A sweeper's front brush swings back about an upright 9.95 mm pin when it hits a kerb, and this part is the lower of two leaves that hold the pin. It sits between two steel cheeks with inner faces 46 mm apart; measured forward from the upper of the two link pins, the cheeks reach from -14 to 44 mm and the pin stands at 54 mm. Brush weight and kerb push together load the leaf with about 1.2 kN in its own plane. It also carries a proximity switch, 12 mm long and 20 mm wide, centred 24 mm forward and 11 mm toward the machine's middle, with two M3 threads 12 mm apart across the machine. Output is 400 a year, two per machine, one on each side.

The load lies in the leaf's plane, so a flat plate suits it: 4.76 mm S235, laser cut and welded between the cheeks. The pin bears on its hole with 1200/(9.95 × 4.76) = 25 MPa.

The plate is 46 mm wide, so the cheeks locate it for welding. It starts 17 mm forward, 1 mm behind the switch, which leaves 27 mm of weld along each cheek. It ends 21 mm beyond the pin, with 12 mm corner radii.

The pin's hole is reamed to 10 mm after welding, because weld shrinkage would spoil its line with the leaf above. The laser cuts it to only 9 mm, so that drill and reamer have metal to true; the program shows the finished hole. Two 3.4 mm holes let the switch be screwed on from below. They lie off the centre line, and as the plate is flat it is simply turned over for the other side of the machine.

CAD program (CadQuery, mm):

```python
"""Knuckle tongue."""

import cadquery as cq

SIDES = (-1, 1)  # right, left

T5 = 4.76
CLEAR = {3: 3.4, 4: 4.5, 5: 5.5, 6: 6.6, 8: 9, 10: 11}
MAST_GAP = 46
KERB_SWITCH_AT = (24, 11)
KERB_SWITCH_BOLTS = 12
KNUCKLE_PIN_X = 54


def knuckle_leaf(rear, half):
    front = KNUCKLE_PIN_X + 21
    return (
        cq.Sketch()
        .polygon([(rear, -half), (front, -half), (front, half), (rear, half), (rear, -half)])
        .vertices(">X")
        .fillet(12)
        .reset()
    )


x, y = KERB_SWITCH_AT
tongue = (
    cq.Workplane("XY")
    .placeSketch(knuckle_leaf(x - 7, MAST_GAP / 2))
    .extrude(T5 / 2, both=True)
)
pin_hole = (
    cq.Workplane("XY")
    .center(KNUCKLE_PIN_X, 0)
    .circle(10 / 2)
    .extrude(T5, both=True)
)
switch_holes = (
    cq.Workplane("XY")
    .pushPoints([(x, y + s * KERB_SWITCH_BOLTS / 2) for s in SIDES])
    .circle(CLEAR[3] / 2)
    .extrude(T5, both=True)
)

result = tongue.cut(pin_hole).cut(switch_holes)
```
